We need the face half of a toy robot's round head, 200,000 a year. The robot may be lifted by it: 4.4 N. Datum (mm): head middle; x sideways, z up, y ahead of the joint with the rear half.

- Rear half: 2.3 mm screws at x ±11, z −14 and x 0, z 18.6. Their sleeves have sockets at the joint, 4.84 in diameter and 0.8 deep, for this half's bosses.
- Torso collar: a 1.6 wall with its top at z −28 and a 14.4 × 14.3 opening, split at the joint. The head doesn't turn. Two 0.9 wires pass.
- Ear domes on the x axis: 16.4 diameter, with 18.6 flanges from x 22.0 to 23.05.
- Visor: 32.6 × 16.6, centred at z −0.6, with a mouth tab 7.0 wide from z −11.6 to −14.2. It enters from behind. Its flange follows an ellipsoid of half axes 22.35 (x, z) and 19.05 (y).
- Eye board: front face y 3.5, screws x ±6.5, z 12.

The visor's flange sets the inside: an ellipsoid with half axes of 22.4 and 19.1 mm, 0.05 mm clear of it. A 1.9 mm wall puts the outside at 24.3 and 21 mm. ABS, injection moulded and pulled straight ahead, suits the rounded form.

The face is sunk by 0.7 mm, which frames the visor and leaves 1.2 mm of wall. Visor and mouth have separate openings, so a bridge of shell remains between them.

Neck, ears and visor are all trapped, so none needs a screw. The neck is 14 mm square in the collar, which stops it turning. A flange below the collar takes the lift and a round shoulder above takes a push, with 2.0 mm between them for the 1.6 mm wall. The neck is hollow for the wires.

Each ear's flange sits between the shell and a rib behind it. Two bosses bring the eye board to its place, and three more take the screws from the rear half.

The part in CadQuery (millimetres):

```python
"""Head front. The face looks toward -y, so the brief's y is -y here."""

import math
import cadquery as cq

LEFT = 1
RIGHT = -1
SIDES = (LEFT, RIGHT)
WALL = 1.6
DRAFT = 2
PIN_DRAFT = 0.6
KISS = 0.1  # a window's core ends so far past the skin, where it shuts on the cavity
PILOT_R, PILOT_DEEP, BOSS_R = 0.9, 19, 2.3
REGISTER = 0.8  # a boss enters its sleeve so far
TIE = 0.95
HEAD_Z = 250.5
FIN_ROWS = ((6, 19, 24.6, 7, 7, 3.5), (13, 19.5, 24, 5.5, 5.5, 3.5), (18, 20, 23.4, 4.2, 4.2, 3), (19.8, 20.8, 22.6, 2, 2, 2.5))
COLLAR_Z = 222.5
BOARD = 1.2
EYE_Y = -2.3
EYE_Z = 4
EYE_HOLES = [(side * 6.5, 8) for side in SIDES]
HEAD_R, HEAD_DEPTH, HEAD_WALL, FACE_STEP = 24.3, 21, 1.9, 0.7
FACE_HALF = ((0, -17.4), (6, -16.6), (10.5, -13.9), (13.5, -16), (15.1, -14.2), (13.8, -10.8), (17.6, -5), (17.6, 4), (14.8, 8.8), (11, 9.6), (15.6, 12.8), (13.4, 15.1), (7.6, 11.2), (0, 9.9))
VISOR_HALF = 16.6
VISOR_HIGH = 8.3
VISOR_Z = -0.6
MOUTH = ((-4.4, -11.2, 0.7), (0, -12.2, 5), (4.4, -11.2, 0.7), (2.4, -14.3, 2.5), (-2.4, -14.3, 2.5))
EAR_X = 24.6
EAR_R = 8.2
NECK_R = 9
NECK_KEY = 7
HEAD_SCREWS = ((-11, -14, 232), (11, -14, 308), (0, 18.6, 90))
NECK_FOOT = COLLAR_Z - HEAD_Z
# the direction of each axis, and the one in which a profile about it is drawn
AXES = {"X": (cq.Vector(1, 0, 0), cq.Vector(0, 0.6, 0.8)), "Y": (cq.Vector(0, -1, 0), cq.Vector(0.6, 0, 0.8)),
        "Z": (cq.Vector(0, 0, 1), cq.Vector(0.6, 0.8, 0))}


def tan(degrees):
    return math.tan(math.radians(degrees))


def polar(radius, degrees, about=(0, 0)):
    return about[0] + radius * math.cos(math.radians(degrees)), about[1] + radius * math.sin(math.radians(degrees))


def spot(x, z, high):
    """The point at (x, z), so far in front of the seam."""
    return cq.Vector(x, -high, z)


def both_ways(half):
    """An outline from its right half."""
    return [*half, *((-p[0], *p[1:]) for p in half[::-1] if p[0])]


def contour(corners, high, inset=0):
    """A closed outline through corners (x, z) or (x, z, radius), moved inward by inset."""
    points = [cq.Vector(c[0], c[1], 0) for c in corners]
    hand = math.copysign(1, sum(a.cross(b).z for a, b in zip(points, points[1:] + points[:1])))
    runs = []
    for k, corner in enumerate(corners):
        a, b = (points[k] - points[k - 1]).normalized(), (points[(k + 1) % len(points)] - points[k]).normalized()
        turn = math.atan2(a.cross(b).z, a.dot(b))
        into = cq.Vector(-a.y - b.y, a.x + b.x, 0).normalized()
        at = points[k] + into * (hand * inset / math.cos(turn / 2))
        if len(corner) > 2 and corner[2]:
            radius = max(corner[2] - inset * hand * math.copysign(1, turn), 0.15)
            lead, rise = radius * abs(math.tan(turn / 2)), radius * (1 / math.cos(turn / 2) - 1)
            runs.append([at - a * lead, at + into * math.copysign(rise, turn), at + b * lead])
        else:
            runs.append([at])
    runs = [[spot(p.x, p.y, high) for p in run] for run in runs]
    edges = []
    for run, following in zip(runs, runs[1:] + runs[:1]):
        if len(run) > 1:
            edges.append(cq.Edge.makeThreePointArc(*run))
        edges.append(cq.Edge.makeLine(run[-1], following[0]))
    return cq.Wire.assembleEdges(edges)


def slab(corners, start, end, draft, inset=0):
    """A drafted extrusion. The outline holds at start and shrinks toward end; a negative draft lets it grow."""
    first = contour(corners, start, inset)
    if not draft:
        solid = cq.Solid.extrudeLinear(first, [], cq.Vector(0, start - end, 0))
    else:
        solid = cq.Solid.makeLoft([first, contour(corners, end, inset + abs(end - start) * tan(draft))], True)
    return cq.Workplane(obj=solid)


def turned(pull, profile, origin=(0, 0, 0)):
    """A revolve of a closed profile of (radius, height) about the line along the pull through origin."""
    w, out = AXES[pull]
    plane = cq.Plane(origin=origin, xDir=out, normal=out.cross(w))
    return cq.Workplane(plane).polyline(profile).close().revolve(360, (0, 0, 0), (0, 1, 0))


def boss(at, tip=-REGISTER):
    """A screw boss, cored down to the wall or as far as a core pin may reach."""
    root, floor, lean = tip + 33, tip + PILOT_DEEP, tan(PIN_DRAFT)
    return turned("Y", [(PILOT_R + 0.2, tip), (BOSS_R - 0.25, tip), (BOSS_R, tip + 0.3), (BOSS_R + 33 * lean, root), (0, root),
                        (0, floor), (PILOT_R - PILOT_DEEP * lean, floor), (PILOT_R + 0.03, tip + 0.3)], (at[0], 0, at[1]))


def tie(at, toward, start=1.35, reach=11):
    """A thin rib from a boss to the wall beside it."""
    return slab([polar(TIE / 2, toward + turn, polar(far, toward, at)) for far, turn in ((start, -90), (reach, -90), (reach, 90), (start, 90))], 0, 30, -0.5)


def between(rows, count):
    """Rows at even steps, on curves through the given ones that never overshoot them."""
    steps = [math.hypot(b[0] - a[0], max(abs(v - u) for u, v in zip(a[1:5], b[1:5]))) for a, b in zip(rows, rows[1:])]
    rates = [[(v - u) / h for u, v in zip(a, b)] for a, b, h in zip(rows, rows[1:], steps)]
    slopes = [rates[0], *([2 * p * q / (p + q) if p * q > 0 else 0 for p, q in zip(a, b)] for a, b in zip(rates, rates[1:])), rates[-1]]
    marks, out = [0], []
    for step in steps:
        marks.append(marks[-1] + step)
    for i in range(count):
        s = marks[-1] * i / (count - 1)
        k = min(sum(m <= s for m in marks), len(steps)) - 1
        t, h = (s - marks[k]) / steps[k], steps[k]
        out.append([(1 + 2 * t) * (1 - t) ** 2 * a + t * (1 - t) ** 2 * h * p + t * t * (3 - 2 * t) * b + t * t * (t - 1) * h * q
                    for a, b, p, q in zip(rows[k], rows[k + 1], slopes[k], slopes[k + 1])])
    return out


def arch(row, lean, past=1):
    """One half section of a skin: a drafted superellipse that reaches past the seam."""
    along, near, far, depth, _, n = row
    mid, half = (near + far) / 2, (far - near) / 2
    slope, curve = min(tan(DRAFT), 0.3 * half / depth), [(-1, -past)]
    for k in range(201):
        c, s = -math.cos(k * math.pi / 200), math.sin(k * math.pi / 200)
        size = (abs(c) ** n + abs(s) ** n) ** (1 / n)
        curve.append((c / size, s / size * depth))
    curve.append((1, -past))
    fine = [spot(mid + u * (half - slope * w), along + lean * w, w) for u, w in curve]
    run = [0]
    for a, b in zip(fine, fine[1:]):
        run.append(run[-1] + (b - a).Length)
    points = [fine[0]]
    for k in range(1, 14):
        s = run[-1] * k / 14
        i = sum(r <= s for r in run) - 1
        points.append(fine[i] + (fine[i + 1] - fine[i]) * ((s - run[i]) / (run[i + 1] - run[i])))
    points.append(fine[-1])
    ways = [(b - a).normalized() * (run[-1] / 14) for a, b in (fine[:2], fine[-2:])]
    spline = cq.Edge.makeSpline(points, tangents=ways, parameters=list(range(15)), scale=False)
    return cq.Wire.assembleEdges([spline, cq.Edge.makeLine(fine[-1], fine[0])])


def skin(rows, count):
    """The half of a lofted body on one side of its seam."""
    first, last = rows[0][0], rows[-1][0]
    sections = [arch(r, tan(1.5) * (1 - 2 * (r[0] - first) / (last - first))) for r in between(rows, count)]
    return cq.Workplane(obj=cq.Solid.makeLoft(sections))


def skull(inset):
    """A ball with three half axes, its poles at the ears."""
    deep, wide = HEAD_DEPTH - inset, HEAD_R - inset
    ball = cq.Solid.makeSphere(1, cq.Vector(0, 0, 0), cq.Vector(0, 0, 1), -90, 90, 360)
    ball = ball.transformGeometry(cq.Matrix([[deep, 0, 0, 0], [0, wide, 0, 0], [0, 0, wide, 0], [0, 0, 0, 1]]))
    plane = cq.Plane(origin=(0, 0, 0), xDir=(0, 1, 0), normal=(1, 0, 0))
    return cq.Workplane(obj=ball.moved(cq.Location(plane)))


def visor_outline():
    return both_ways([(VISOR_HALF - 2.3, VISOR_Z - VISOR_HIGH, 0.6), (VISOR_HALF + 0.6, VISOR_Z, 15), (VISOR_HALF - 2.3, VISOR_Z + VISOR_HIGH, 0.6)])


def ears(half):
    """A profile along X from its left half."""
    return [(r, ear * x) for ear in SIDES for r, x in half[::ear]]


def head_outside():
    key, low = NECK_KEY, NECK_FOOT - WALL - 0.2
    part = skull(0).intersect(cq.Workplane("XY").box(42, 80, 80))
    part = part.union(turned("X", ears(((0, EAR_X + 0.8), (EAR_R + 1.6, EAR_X - 0.1), (11.8, EAR_X - 1.6), (15, 17)))))
    fin = skin(FIN_ROWS, 10)
    part = part.union(fin).union(fin.mirror("YZ"))
    part = part.union(turned("Z", [(0, NECK_FOOT + 0.2), (NECK_R, NECK_FOOT + 0.2), (NECK_R, -18), (0, -18)]))
    neck_key = slab(both_ways([(key + 2, low - 1.4), (key + 2, low), (key, low), (key, NECK_FOOT + 1)]), -1.2, key, 0.5)
    part = part.union(neck_key.intersect(turned("Z", [(0, -40), (12, -40), (12, 0), (0, 0)])))
    face = slab(both_ways([(x, z, 0.8 if x else 25) for x, z in FACE_HALF]), 5, 23, -1)
    return part.cut(face.cut(skull(FACE_STEP)))


def on_eye_board(at):
    return at[0], EYE_Z + at[1]


def head_hollow():
    # The inside of the head
    wall = EAR_X - 1.5
    part = skull(HEAD_WALL).intersect(cq.Workplane("XY").box(40, 80, 80))
    part = part.union(turned("X", ears(((0, wall + 0.8), (9.9, wall - 0.05), (13, 16)))))
    part = part.union(cq.Workplane("XY").box(600, 80, 600).translate((0, 40, 0)))  # all that lies across the seam
    for ear in SIDES:  # ribs behind the ear domes
        x0, x1 = sorted((ear * (wall - 2.35), ear * (wall - 1.25)))
        part = part.cut(slab([(x0, -13), (x1, -13), (x1, 13), (x0, 13)], 0, 14, -PIN_DRAFT))
    part = part.union(turned("X", ears(((0, EAR_X + 6), (EAR_R + 0.12, EAR_X + 0.3), (EAR_R + 0.12, wall - 0.7), (7, wall - 0.7)))))
    part = part.union(turned("Z", [(0, NECK_FOOT - 7.5), (5.4, NECK_FOOT - 3.5), (5.4, NECK_FOOT + 1.6), (NECK_R - 1.7, NECK_FOOT + 2.4), (NECK_R - 1.7, -18), (0, -18)]))
    for x, z, toward in HEAD_SCREWS:
        part = part.cut(boss((x, z))).cut(tie((x, z), toward))
    for at in EYE_HOLES:
        part = part.cut(boss(on_eye_board(at), -EYE_Y + BOARD))
    # Core pins that end at the skin, so that they shut on the cavity with their tips and not along their flanks
    surface = skull(FACE_STEP).translate((0, -KISS, 0))
    for pin in (slab(visor_outline(), 9.5, 23, 0.5, -0.2), slab(MOUTH, 13, 21, 0)):
        part = part.union(pin.intersect(surface))
    return part


outside = head_outside()
hollow = head_hollow()

result = outside.cut(hollow)
```
